- Holds an emergency stop button sunk into the wall of a hospital cart, so that passing beds don't strike it, and gives it the yellow ground that people look for.
- Datum: the wall's outside. The wall is 3 mm sheet with a Ø70.4 hole.
- Nothing may stand more than 13 out from the wall.
- Button: collar Ø29.5 on its seat, head Ø40, top 27 above its seat; M22 barrel for a Ø22.3 hole, 14 of thread, nut 4 thick. Fingers must get round the head to twist it free.
- At one of the two places a 3 mm plate, also with a Ø22.3 hole, lies behind, its front face 19 in from the datum. At the other the part carries the blow alone to the wall, which a 5 mm aluminium plate, also with a Ø70.4 hole, backs there.
- Blow on the button: 300 N.
- Wiped with disinfectant.
- 100 a year.

A cup with a flange does the job. At 100 a year I sinter it in PA12, with no tool to pay for, and paint it yellow, which also seals the grainy surface.

The plate fixes the back of the floor at 19. With a 3 mm floor the button's seat is 16 deep, so the head's top stands 11 out, 2 inside the limit. Floor, plate and nut take 10 of the 14 mm of thread.

The outside is Ø70 for the wall's hole and the inside Ø64. That leaves 12 round the head for fingers, and the mouth is flared.

Where no plate lies behind the floor, 300 N on the button's collar acts about 17 mm from the cup's wall: 300 × 17 / (π × 64 × 3² / 6) = 17 MPa, against about 45 for the material. The Ø82 flange, 1.5 thick, passes the blow to the sheet all round and covers the hole's edge. There the cup is also glued to the wall, since the button's nut clamps it to nothing behind, and a twist or a pull on the head would work it loose.

CAD program (OpenSCAD, mm):

```openscad
// Stop well. The yellow ground of a stop button; z = 0 is the wall's outside.

$fn = 96;

well_d = 70;
well_flange = [82, 1.5];
well_deep = 16;
well_t = 3;
stop_hole = 22.3;

flange = well_flange[0];
high = well_flange[1];
inside = well_d - 2 * well_t;
floor_z = -well_deep - well_t;

// Revolves (diameter, z) about z.
module turned(profile) {
    rotate_extrude()
        polygon([for (p = profile) [p[0] / 2, p[1]]]);
}

turned([
    [stop_hole, floor_z],
    [well_d - 2, floor_z],
    [well_d, floor_z + 1],
    [well_d, 0],
    [flange, 0],
    [flange, high],
    [inside + 3, high],
    [inside, 0],
    [inside, -well_deep],
    [stop_hole, -well_deep]
]);
```
